This is the bowl-side half of a fixed track that takes M3 x 8 screws, hanging by 5.6 heads, from a vibrating tongue to an escapement body, and it carries the other half and a keeper. From the body's face (x = 0, the bowl at negative x), the track's middle (y = 0) and its top (z = 0), the tongue is 7.4 wide, reaches from 12.6 below to 0.4 above the top, ends at x -11 and swings 0.3 each way; the body offers an M4 thread at y -22 and a 4 mm dowel at y -8, both at z -18.5. The other half, 9 wide, is held by M3 x 16 screws at x -14 and -30, z -18, the keeper by an M5 bolt with 11 of thread at (-15, -19), and the bowl's wall runs from (-53, -8) past (-35, -20) to about (-22, -40). Someone may lean on the free end, x -52, with 150 N; 200 a year, dry.

Heads touch this rail only on its last 10 mm; before that it just has to keep clear of the tongue. So the edge is cut back 5 from the middle and 14 deep, which leaves 1.3 beside the tongue and 1.4 under it. At x -10 the slot's half begins at 2.4 and narrows to 1.7 within 2 mm, to catch shanks that arrive swinging.

Only that edge needs to be hard, while the threads should stay tough. I mill the rail from 16MnCr5, case-harden the running end and grind the top.

It hangs from the body by a broad foot that reaches to y -27 and also seats the keeper. Leaning on the free end pulls on the M4 screw, 4.5 above the lower edge, with 150 x 52 / 4.5 = 1.7 kN, which it can hold. The dowel alone doesn't keep the slot in line: the rail can still turn about it by the screw's play in its 4.5 hole, 0.25 over the 14 between them. That puts the slot, 18.5 higher, up to 18.5 x 0.25 / 14 = 0.33 aside, where the shanks have 0.4 of play in all, and its edges, 1.7 to either side of the middle, 6.3 x 0.25 / 14 = 0.11 on this rail and 9.7 x 0.25 / 14 = 0.17 on the other half too high or low, where heads can catch. So the tops of rail and body must be clamped to one flat block while the M4 screw is tightened, before the keeper goes on. Toward the bowl the rail tapers to 7 wide, to stay clear of the wall.

The rail is 23 high, so the cross screws pass below the cut-out.

The model, in FreeCAD:

```python
"""Inner feed rail."""

import math

import FreeCAD as App
import Part
from FreeCAD import Vector

UP = Vector(0, 0, 1)
RIGHT = Vector(1, 0, 0)
LEFT = Vector(-1, 0, 0)
BACK = Vector(0, 1, 0)


def seat(x, y, z, out=UP):
    """Where a screw or fitting bears, and the direction out of the work."""
    return Vector(x, y, z), out


PITCH = {3: 0.5, 4: 0.7, 5: 0.8, 6: 1, 8: 1.25, 10: 1.5, 12: 1.75}
CLEAR = {3: 3.4, 4: 4.5, 5: 5.5, 6: 6.6, 8: 9, 10: 11, 12: 13.5}
SHANK_SLOT = 3.4
QUENCH_R = 0.5  # inside corners of hardened pieces
INSERT_X = (4, 56)
MOUTH_BEVEL = 0.8
TONGUE_X = 98
CUTTER_R = 2.1
ESCAPEMENT_X, RAIL_GAP = 109, 1
FEED_X, FEED_W, FEED_H = INSERT_X[1] + RAIL_GAP - ESCAPEMENT_X, 9, 23
THROAT_X, TONGUE_ROOM, FLARE = TONGUE_X + RAIL_GAP - ESCAPEMENT_X, (10, 14), (2, 0.7)  # the rails stand clear of the tongue, and their slot begins flared
FEED_SCREWS = [seat(x, FEED_W, -18, BACK) for x in (-14, -30)]
BRIDGE_X = (-21, -9)
BRIDGE_Y = (-27, 5)
BRIDGE_H = 19
BRIDGE_BOLT = seat(sum(BRIDGE_X) / 2, -19, BRIDGE_H)
FEED_FOOT_SCREW, FEED_PIN, FEED_PIN_L = seat(BRIDGE_X[0], -22, -18.5, LEFT), seat(-6, -8, -18.5, RIGHT), 16


def outline(points, z):
    """A closed face through (x, y) or (x, y, corner radius)."""
    corners = [Vector(point[0], point[1], z) for point in points]
    bends = []
    for i, point in enumerate(points):
        corner = corners[i]
        if len(point) == 3:
            radius = point[2]
            before = (corners[i - 1] - corner).normalize()
            after = (corners[(i + 1) % len(corners)] - corner).normalize()
            half_angle = before.getAngle(after) / 2
            start = corner + before * (radius / math.tan(half_angle))
            middle = corner + (before + after).normalize() * (radius / math.sin(half_angle) - radius)
            end = corner + after * (radius / math.tan(half_angle))
            bends.append((start, middle, end))
        else:
            bends.append((corner,))
    edges = []
    for i, bend in enumerate(bends):
        edges.append(Part.LineSegment(bends[i - 1][-1], bend[0]).toShape())
        if len(bend) == 3:
            edges.append(Part.Arc(*bend).toShape())
    return Part.Face(Part.Wire(edges))


def prism(points, z, height):
    return outline(points, z).extrude(UP * height)


def channel(points, zs):
    """A cutter from the first height to its floor at the second, with the floor's edges rounded for the quench."""
    cutter = prism(points, zs[1], zs[0] - zs[1])
    return cutter.makeFillet(QUENCH_R, [e for e in cutter.Edges if abs(e.CenterOfMass.z - zs[1]) < 0.05])


def drill(part, seats, d, depth):
    for point, out in seats:
        part = part.cut(Part.makeCylinder(d / 2, depth, point, out * -1))
    return part


def tap_drill(d):
    return round(d - PITCH[d] + 0.01, 1)


def tap(part, seats, d, screw_length):
    """A blind thread for a screw of that length, with the tap drill running on under it."""
    part = drill(part, seats, d, screw_length + 1.5 * PITCH[d])
    return drill(part, seats, tap_drill(d), screw_length + 3.5 * PITCH[d])


def feed_slot():
    """Between the two rails: room for the outlet's tongue, then the flared slot for the shanks."""
    (wide, deep), (run, flare), side = TONGUE_ROOM, FLARE, SHANK_SLOT / 2
    half = [
        (FEED_X - MOUTH_BEVEL, wide / 2 + 2 * MOUTH_BEVEL),
        (FEED_X + MOUTH_BEVEL, wide / 2),
        (THROAT_X, wide / 2, CUTTER_R),
        (THROAT_X, side + flare),
        (THROAT_X + run, side),
        (2, side),
    ]
    return channel(half + [(x, -y, *blend) for x, y, *blend in half[::-1]], (0, -deep))


rail = prism(
    [
        (FEED_X, 0),
        (FEED_X, -FEED_W + 2),
        (BRIDGE_X[0] - 12, -FEED_W - 5),
        (BRIDGE_X[0], -FEED_W - 5, 4),
        (BRIDGE_X[0], BRIDGE_Y[0]),
        (0, BRIDGE_Y[0]),
        (0, 0),
    ],
    -FEED_H,
    FEED_H,
)
rail = rail.cut(feed_slot())
rail = tap(rail, FEED_SCREWS, 3, 16)
rail = drill(rail, [FEED_FOOT_SCREW], CLEAR[4], -BRIDGE_X[0])
pin_point, pin_out = FEED_PIN
rail = rail.cut(Part.makeCylinder(4 / 2, FEED_PIN_L, pin_point - pin_out, pin_out))
rail = drill(rail, [BRIDGE_BOLT], 5, 30 + 1.5 * PITCH[5])
rail = drill(rail, [BRIDGE_BOLT], tap_drill(5), BRIDGE_H + FEED_H)

result = rail.removeSplitter()
Part.show(result)
```
